A toy car spins on the spot by its driven rear wheels. Its two front wheels only follow, and must let the front slide sideways. Each has nine free rollers round its hub; design the roller.

- The wheel must run as a circle of 24 mm radius.
- Each roller turns on a fixed steel pin of 1.5 mm. The pin lies at 45 degrees to the wheel's axis, and its middle is 19.7 mm from that axis.
- The faces that hold the pin are 15.6 mm apart along it.
- Load: up to 4.2 N on one roller, half the toy's weight.
- The rollers pass on no drive; low friction matters more than grip.
- Dry hard floors with dust and hair, no upkeep.
- 1.8 million a year.

The pin's distance and the wheel's radius give the thickness in the middle: 2 × (24 − 19.7) = 8.6 mm. A plain cylinder would make the wheel lumpy, because the ends of a slanted pin lie further from the wheel's axis: √(19.7² + 5.3²) = 20.4 mm. So the roller is a barrel that thins to 7.4 mm at its ends, which brings them back to about 24 mm. Between two rollers the wheel sinks only about 0.14 mm: 0.08 mm from this shape, and 0.06 mm because a roller loaded at its end tips on its pin.

It is 15 mm long, with 0.3 mm free at each end.

I mould it in acetal, which is hard and slides well on steel without upkeep. A rubber skin would grip the floor, which nobody needs here, and add a second material to 1.8 million pieces.

The bore is 1.7 mm over a short length in the middle and widens slightly toward both ends. That lets the core pins draw from each side. The short middle carries the roller only while the floor presses near it. As the load moves toward an end, the roller tips by about half a degree and lies on the wider part of the bore. That shifts its end by only 0.06 mm, and the play left round the pin still lets it turn.

The model, in CadQuery:

```python
"""Roller. Hard, so that it runs freely on its pin when the toy spins."""

import math
import cadquery as cq

CORE_DRAFT = 0.55  # degrees, on core pins
PLAY = 0.2
ROLLER_D = 8.6
ROLLER_END = 7.4
ROLLER_L = 15
ROLLER_PIN = 1.5


def tan(degrees):
    return math.tan(math.radians(degrees))


def waisted(size, low, high, land=2.8):
    """A long round bore along z: it is true to size in the middle, and has draft toward both ends."""
    start, end = low - 1, high + 1
    waist_low, waist_high = (low + high - land) / 2, (low + high + land) / 2
    return (
        cq.Workplane("XZ")
        .polyline([
            (0, start),
            (size / 2 + (waist_low - start) * tan(CORE_DRAFT), start),
            (size / 2, waist_low),
            (size / 2, waist_high),
            (size / 2 + (end - waist_high) * tan(CORE_DRAFT), end),
            (0, end),
        ])
        .close()
        .revolve(360, (0, 0, 0), (0, 1, 0))
    )


roller = (
    cq.Workplane("XZ")
    .moveTo(0, -ROLLER_L / 2)
    .lineTo(ROLLER_END / 2, -ROLLER_L / 2)
    .threePointArc((ROLLER_D / 2, 0), (ROLLER_END / 2, ROLLER_L / 2))
    .lineTo(0, ROLLER_L / 2)
    .close()
    .revolve(360, (0, 0, 0), (0, 1, 0))
    .cut(waisted(ROLLER_PIN + PLAY, -ROLLER_L / 2, ROLLER_L / 2))
)

result = roller
```
